- Sets how high a layer of parts leaves a hopper on a vibrating chute.
- Datum: chute's floor at z = 0, chute's middle at x = 0.
- Hopper: fixed, with a flat front whose lower edge is at z = 34.5. Two M4 screws stand out of it at x = ±16, z = 42.5.
- Chute: 121 mm wide inside, walls 22.5 mm high at this place. It vibrates; the gate mustn't touch its walls.
- Parts are up to 15 mm thick, so the opening must go from shut to about 20 mm, set by hand with a key.
- Parts press on it with 20 N at most, and rub on its lower edge.
- 120 a year.

Adjustment is the whole task, so the gate is a flat plate on two slots. It is laser cut from 1.5 mm 304 sheet and tumbled; stainless has no coating for the parts to rub off.

At 112 mm wide it leaves 4.5 mm to each chute wall, enough for the vibration. It is 105 mm tall with 2 mm corners.

The slots are 4.5 mm wide and 26 mm long, centred 32 mm above the lower edge. With 4 mm screws that gives 22 mm of travel: the edge can go down to the floor or up to about 21 mm. The slots don't keep the edge level while it is set: with 0.5 mm of play on screws 32 mm apart, the loose plate can tilt by 10°, which is 20 mm across its width. So the opening is measured at both ends before the two screws are tightened.

Fully lowered, the plate hangs 34.5 mm below the hopper's front. The parts push it away from that front, so it is the screws that hold it, 42.5 mm above the floor. 20 N at 17.25 mm, half way up the opening, bends it there with 20 x 25.25 = 505 N mm. Without the two slots' width the section is 103 x 1.5² / 6 = 38.6 mm³, which gives 505 / 38.6 = 13 MPa.

The model, in build123d:

```python
"""Hopper gate, drawn flat: x = 0 is the chute's middle, and y runs up from the gate's lower edge.

GATE_Z and GATE_SLOT_Z are heights above the ground, which lies 1025.5 below the chute's floor.
"""

from build123d import *

SKIN = 1.5  # sheet
GATE_W = 112
GATE_H = 105
GATE_Z = 1042
GATE_SCREW = 16
GATE_SLOT_Z = 1074
CLEAR = {2.5: 2.9, 3: 3.4, 4: 4.5, 5: 5.5, 6: 6.6, 8: 9}


def pair(x, y=0):
    return [(-x, y), (x, y)]


with BuildPart() as gate:
    with BuildSketch():
        with Locations((0, GATE_H / 2)):
            RectangleRounded(GATE_W, GATE_H, 2)
        with Locations(*pair(GATE_SCREW, GATE_SLOT_Z - GATE_Z)):
            SlotOverall(26, CLEAR[4], rotation=90, mode=Mode.SUBTRACT)
    extrude(amount=SKIN)

result = gate.part
```
